Four push buttons on the frame of a palletizing robot release its brakes, and a leaning hand or a falling bag must not press them, though a fingertip must. Their rubber caps are 18 mm across, stand 4 mm proud of a flat 3 mm steel cover and sit in a row at 22 mm pitch; on the same line the cover has two M4 threads, each 51 mm from the row's middle. The spot is dusty and hosed down, and 400 robots a year need one set.

A raised rim round the whole row would still let a bag's corner or a palm in. Each button therefore gets its own hole in one solid bar.

The bar is 12 mm thick, so the 4 mm caps lie 8 mm below its face, out of reach of anything broader than a finger. The holes are 19 mm, which clears each cap by 0.5 mm all round and still admits a fingertip. At 22 mm pitch they leave 3 mm of metal between neighbours, enough in a part that only takes knocks.

A length of 116 mm holds the row and the two 4.5 mm screw holes, and a width of 30 mm leaves 5.5 mm beside each hole. It is cut from 6061-T6 flat bar and drilled, with no other shaping. Tumbling takes off the sharp edges that a finger would meet, and paint follows.

CAD program (CadQuery, mm):

```python
"""Button guard. X runs forward from the robot's upright turning axis and Y runs up from the underside of its base,
so the middle of the row lies at X 137, Y 498. Z points outward from the cover's face."""

import cadquery as cq

CLEAR = {3: 3.4, 4: 4.5, 5: 5.5, 6: 6.6, 8: 9, 10: 11, 12: 13.5, 16: 17.5, 24: 25}
BOX_Z = 498
BOARD_X = 140

BUTTONS = [(-36 + 22 * k, 0) for k in range(4)]  # on the brake board
BUTTON_HOLES = [(BOARD_X + x, BOX_Z + z) for x, z in BUTTONS]
GUARD, GUARD_X = (116, 30, 12), (BUTTON_HOLES[0][0] + BUTTON_HOLES[-1][0]) / 2
GUARD_SCREWS = [(GUARD_X + side * 51, BOX_Z) for side in (-1, 1)]

guard = (
    cq.Workplane("XY", origin=(GUARD_X, BOX_Z, 0))
    .box(*GUARD, centered=(True, True, False))
    .faces(">Z").workplane(origin=(0, 0, 0))
    .pushPoints(BUTTON_HOLES).hole(19)
    .faces(">Z").workplane(origin=(0, 0, 0))
    .pushPoints(GUARD_SCREWS).hole(CLEAR[4])
)

result = guard
```
